- Hinge pin of a folding drone arm, which also carries the pull of a friction brake.
- From one outer face of the joint: a 5 mm lug, a 1 mm washer, a 28 mm knuckle with 6 mm bronze bushes, a 1 mm washer, a 5 mm lug; 40 mm in all.
- Beyond the far lug: a disc spring 1.45 mm high when pressed, then an M5 locknut 6.2 mm high. They press the lugs inward with 1.8 kN, and nothing may stop the lugs from closing.
- Load: up to 2.6 kN across the pin in flight, shared by the two lugs.
- Motion: 91° by hand, at each transport.
- Outdoors, no regular greasing. Yearly need: 120.

The pin works in bronze and must not wear or rust, so I choose 420 stainless, turned, hardened to 45 HRC and ground. The shank is 5.96 mm, with 0.04 mm of play in the bushes.

In shear, 2,600 N over two sections of 27.9 mm² is 47 MPa. Bending across half a lug and the washer is 1,300 N x 3.5 mm, about 220 MPa, which is modest for hardened steel.

The shank is 39 mm long, 1 mm short of the joint. The nut therefore pulls on the spring and lugs and never lands on the shoulder. The narrowest place is the 3.8 mm thread relief, where 1.8 kN gives 159 MPa.

A relief under the head lets the grinding wheel run out. Two flats, 8 mm across, hold the head while the nut is tightened.

CAD program (build123d, mm):

```python
"""Pivot pin. A shoulder bolt, hardened and ground; stock is what the lathe leaves on its shank."""

from build123d import *

LEAD_IN = 0.4
HOOD_W = 40
PIVOT_D = 6


def turned(*outline):
    """The solid that an outline of (radius, z) gives about Z."""
    with BuildPart() as part:
        with BuildSketch(Plane.XZ):
            Polygon(*outline, align=None)
        revolve(axis=Axis.Z)
    return part.part


PIVOT_PLAY, PIVOT_HEAD, PIVOT_FLATS, PIVOT_THREAD = 0.04, (10, 2), 8, 5
PIVOT_SHANK, PIVOT_L = HOOD_W - 1, HOOD_W + 9
PIVOT_RELIEF, THREAD_RELIEF = (5.7, 1), (3.8, 1.6)      # wheel and threading tool run out in them
stock = 0

r, head, thread = (PIVOT_D - PIVOT_PLAY) / 2, PIVOT_HEAD[0] / 2, PIVOT_THREAD / 2
with BuildPart() as part:
    add(turned((0, PIVOT_HEAD[1]), (head, PIVOT_HEAD[1]), (head, 0), (r + stock, 0), (r + stock, r + stock - thread - PIVOT_SHANK),
               (thread, -PIVOT_SHANK), (thread, LEAD_IN - PIVOT_L), (thread - LEAD_IN, -PIVOT_L), (0, -PIVOT_L)))
    for z, (d, width) in ((0, PIVOT_RELIEF), (-PIVOT_SHANK, THREAD_RELIEF)):
        with BuildSketch(Plane.XY.offset(z)):
            Circle(PIVOT_D)
            Circle(d / 2, mode=Mode.SUBTRACT)
        extrude(amount=-width, mode=Mode.SUBTRACT)
    Box(PIVOT_FLATS, 2 * head, 2 * PIVOT_L, mode=Mode.INTERSECT)

result = part.part
```
